- Outer face of a shaker's control panel, read and pressed by a standing user in gloves.
- Datum: panel centre; x right, y up the slope. The flat panel is 264 mm wide and 68 mm high.
- Its adhesive back holds it on a clear 0.5 mm window stuck to the panel. Window and panel have 10.5 mm holes at the keys.
- Four key switches at x24 and 47.5, y±10. Their 3.5 mm plungers end 0.5 mm above the window's face, travel 0.25 mm and need 1.6 N.
- Display: 82 x 25 mm to be seen, centred at x-40, y0. Lamps, 3 mm: x24, 43.3 and 51.7, y0.
- A 7 mm encoder neck passes at x82.5, y1. The 26 mm knob on it comes down to 1 mm above the window.
- Six standoff holes in the panel, out to x-92 and y±18.5, should not show.
- Splashes and 70% ethanol. 1,000 a year; little money for tools.

Gloved fingers need to feel the keys, and splashes must not get in at them. One polyester film does both: it bends over the switches without any gap, and it stands ethanol. Its adhesive runs all round each dome, but not under it, so splashes can't creep to the switches from the film's outer edge, 7 mm away. The film is 0.254 mm thick. The keys are embossed warm over a simple plate, and outline and openings are then routed, so there is no costly die.

Each key is a dome 14.5 mm across, with 9 mm to the next one sideways and 5.5 mm up the slope. It rises 0.6 mm, which leaves 0.1 mm of play above the plunger, so the film doesn't rest on the switch. A full press takes 0.1 + 0.25 = 0.35 mm, and the dome still stands 0.25 mm clear of the window. Its side leans in 0.4 mm, which lets the film leave the plate easily.

The film measures 231 x 49 mm with R11 corners and covers all six standoff holes. The display has an opening of its own size, as the window below closes it. The lamps have none: the film is clear and printed on its back except over the lamps, which shine through it. A 3 mm opening at x24 would leave only 10 - 7.25 - 1.5 = 1.25 mm of stuck film to the domes above and below it, and the other two would leave 2.1 mm. Beside film that bends at every press, about 3 mm is needed to keep splashes out. The 8 mm encoder hole leaves 0.5 mm round the neck. Neither film nor knob closes that ring: without a seal, what runs down the panel gets in there and reaches the board behind. So the panel board's designer is asked for a washer of closed-cell foam, 7 mm in the bore, 12 mm across and 3 mm thick, on the neck behind the panel. The encoder's body leaves 2.3 mm there and so squeezes it by 0.7 mm, against the panel all round the hole.

The part in build123d (millimetres):

```python
"""Overlay."""

from build123d import *

UP = (Align.CENTER, Align.CENTER, Align.MIN)
FILM = 0.254
OVERLAY, OVERLAY_R = (231, 49), 11
DISPLAY_X = -40
DISPLAY = (82, 25)
KEYS = [(x, y) for y in (10, -10) for x in (24, 47.5)]
KEY_D = 14.5
KEY_H = 0.6
KEY_DRAFT = 0.4
KNOB_AT = (82.5, 1)
STEM_HOLE = 8


def holes(*groups):
    """Circles from pairs of a diameter and its places."""
    with BuildSketch(mode=Mode.PRIVATE) as circles:
        for d, places in groups:
            with Locations(*places):
                Circle(d / 2)
    return circles.sketch


def overlay_outline():
    with BuildSketch(mode=Mode.PRIVATE) as outline:
        RectangleRounded(*OVERLAY, OVERLAY_R)
        with Locations((DISPLAY_X, 0)):
            RectangleRounded(*DISPLAY, 1, mode=Mode.SUBTRACT)
        add(holes((STEM_HOLE, [KNOB_AT])), mode=Mode.SUBTRACT)  # the lamps shine through clear, unprinted film
    return outline.sketch


def key_domes(d):
    with BuildPart(mode=Mode.PRIVATE) as domes:
        with Locations(*KEYS):
            Cone(d / 2, d / 2 - KEY_DRAFT, KEY_H, align=UP)
    return domes.part


with BuildPart() as overlay:
    extrude(overlay_outline(), FILM)
    add(key_domes(KEY_D).moved(Pos(0, 0, FILM)))
    add(key_domes(KEY_D - 2 * FILM), mode=Mode.SUBTRACT)

result = overlay.part
```
